- Job: the crosspiece between the two drawers at the front of a book press's stand. It ties the front legs, and the upper drawer slides over it.
- Datum: the case's front face, and the upper drawer's underside.
- Legs: 524 mm apart. Each has a mortise 18.2 front to back, 10.2 high and 24.5 deep, corners rounded 3, centred 19 behind the front and 8 below the drawer's underside.
- Drawers: the upper one rests at the datum height; the top of the lower one is 17.5 below it and needs room to move.
- Runners for the upper drawer start 38.5 behind the front, with their tops at the datum height.
- Load: about 50 N down from each drawer side, within 12 of the leg, with the loaded drawer two thirds out.
- It shows at the front, in rooms of 35 to 65% humidity.
- Quantity: 60 a year.

Only 17.5 mm separates the drawers. A rail 16 mm high leaves the lower drawer 1.5 mm of headroom. It is 38 mm deep, so it ends 0.5 mm short of the runners and the drawer passes from one to the other without a gap to drop into.

It is mahogany, since it shows, sawn and tenoned at both ends. The tenon is 18 x 10 mm and 24 mm long. Shoulders of 3 mm above and below and 10 mm at front and back cover the mortise. Its corners are rounded 3 mm to fill the routed mortise, and its end is chamfered 1 mm to start easily and leave room for glue.

The drawer bears close to the legs, so the rail hardly bends: 50 N on 180 mm² of tenon is 0.3 MPa in shear.

CAD program (OpenSCAD, mm):

```openscad
// Middle rail. The origin is its centre, 19 behind the case's front face and 8 below the upper drawer's underside.

$fn = 96;

WIDTH = 620;
LEG = 48;
EASE = 1;
MID_RAIL_H = 16;
RAIL_T = 38;
RAIL_L = WIDTH - 2 * LEG;
SHOULDER = 10;
MID_SHOULDER = 3;
TENON_L = 24;
RAIL_TENON = RAIL_T - 2 * SHOULDER;
MORTISE_R = 3; // tenons are rounded to fill their mortises, and bear on their edges

high = MID_RAIL_H - 2 * MID_SHOULDER;

module tenon_bar(length, inset = 0) {
    rotate([90, 0, 90])
        linear_extrude(height = length, center = true)
            offset(r = MORTISE_R - inset)
                square([RAIL_TENON - 2 * MORTISE_R, high - 2 * MORTISE_R], center = true);
}

module tenons() {
    length = RAIL_L + 2 * TENON_L;
    hull() {
        tenon_bar(length - 2 * EASE);
        tenon_bar(length, inset = EASE);
    }
}

union() {
    cube([RAIL_L, RAIL_T, MID_RAIL_H], center = true);
    tenons();
}
```
